On a hand-operated food valve, this part joins a sprung lever rod to the stem and turns with them through 90° under 13 N m, inside a fixed sleeve of 24 mm bore and 34.5 mm length. Measured outward from the valve's flat, the stem's square (9.92 mm across flats, corners rounded to 11.8 mm) ends at 12 mm and has a blind hole 3.7 mm wide and 2 mm deep at 7 mm, in line with a 6 mm access hole in the sleeve, opposite the grip when the valve is open, by which the part must be kept on; the rod crosses the stem's axis at 25.5 mm. Along the rod, from the stem's axis towards the grip, its 9.9 mm shank needs guiding, its 14.9 mm collar has its top at -6 mm and must be stopped after a 4 mm pull, and a 13 mm spring, 6 mm long when solid, stands on the collar and needs a seat at 5.5 mm; 6,000 a year, in the wet.

All its features lie on one axis or cross it, so it is turned from 304 bar, then broached and milled. At 23.9 mm across it turns in the sleeve with 0.1 mm of play. It starts 0.5 mm off the flat, so it doesn't rub there.

The 10 mm socket is 12 mm deep, broached from a 10.2 mm pilot hole. Behind it, a 14.5 mm undercut is wider than the socket's 14.1 mm corners, so the chips break off into it.

The cross bore has three steps, all open from the side away from the grip. A 10 mm bore guides the shank, a 13.5 mm pocket ends at 5.5 mm for the spring, and a 15 mm bore ends at -2 mm. The collar meets that last step after 4 mm, while the spring is still 7.5 mm long, 1.5 mm clear of solid.

An M5 hole at 7 mm takes a dog-point set screw. The dog enters the stem's hole and holds the hub by shape.

CAD program (FreeCAD, mm):

```python
"""Hub."""

from math import radians, tan
import FreeCAD as App
import Part
from FreeCAD import Vector

EDGE = 0.4
SQUARE = 10
SLEEVE_BORE = 24
ROD_AT = 25.5
SET_SCREW_AT = 7
SET_SCREW_D = 5
HUB_D, HUB_GAP, HUB_END, HUB_CHAMFER = SLEEVE_BORE - 0.1, 0.5, 35, 1  # the chamfer is at the outer end only
SOCKET_DEPTH, PILOT_D, DRILL_POINT = 12, 10.2, 140
UNDERCUT_D, UNDERCUT_WIDTH = 14.5, 3  # wider than the socket's corners: the broach's chips break off into it
GUIDE_BORE, COLLAR_BORE, SPRING_BORE, SPRING_STEP = 10, 15, 13.5, 5.5  # stepped cross bore
PULL = 4
COLLAR_TOP = -6

socket_end = HUB_GAP + SOCKET_DEPTH
pilot_end = socket_end + UNDERCUT_WIDTH
point = PILOT_D / 2 / tan(radians(DRILL_POINT / 2))

X = Vector(1, 0, 0)
DOWN = Vector(0, 0, -1)

profile = Part.makePolygon([
    Vector(HUB_GAP + EDGE, PILOT_D / 2, 0),
    Vector(pilot_end, PILOT_D / 2, 0),
    Vector(pilot_end + point, 0, 0),
    Vector(HUB_END, 0, 0),
    Vector(HUB_END, HUB_D / 2 - HUB_CHAMFER, 0),
    Vector(HUB_END - HUB_CHAMFER, HUB_D / 2, 0),
    Vector(HUB_GAP + EDGE, HUB_D / 2, 0),
    Vector(HUB_GAP, HUB_D / 2 - EDGE, 0),
    Vector(HUB_GAP, PILOT_D / 2 + EDGE, 0),
    Vector(HUB_GAP + EDGE, PILOT_D / 2, 0),
])
hub = Part.Face(profile).revolve(Vector(0, 0, 0), X, 360)
undercut = Part.makeCylinder(UNDERCUT_D / 2, UNDERCUT_WIDTH, Vector(socket_end, 0, 0), X)
socket = Part.makeBox(SOCKET_DEPTH, SQUARE, SQUARE, Vector(HUB_GAP, -SQUARE / 2, -SQUARE / 2))
hub = hub.cut(undercut).cut(socket)

# Cross bore: rod guide, spring pocket, and the collar's bore, whose floor ends the pull
for bore, floor in ((GUIDE_BORE, HUB_D / 2 + 1), (SPRING_BORE, SPRING_STEP), (COLLAR_BORE, COLLAR_TOP + PULL)):
    hub = hub.cut(Part.makeCylinder(bore / 2, 2 * HUB_D, Vector(ROD_AT, 0, floor), DOWN))

set_screw = Part.makeCylinder(SET_SCREW_D / 2, HUB_D, Vector(SET_SCREW_AT, 0, 0), DOWN)
result = hub.cut(set_screw).removeSplitter()
Part.show(result)
```
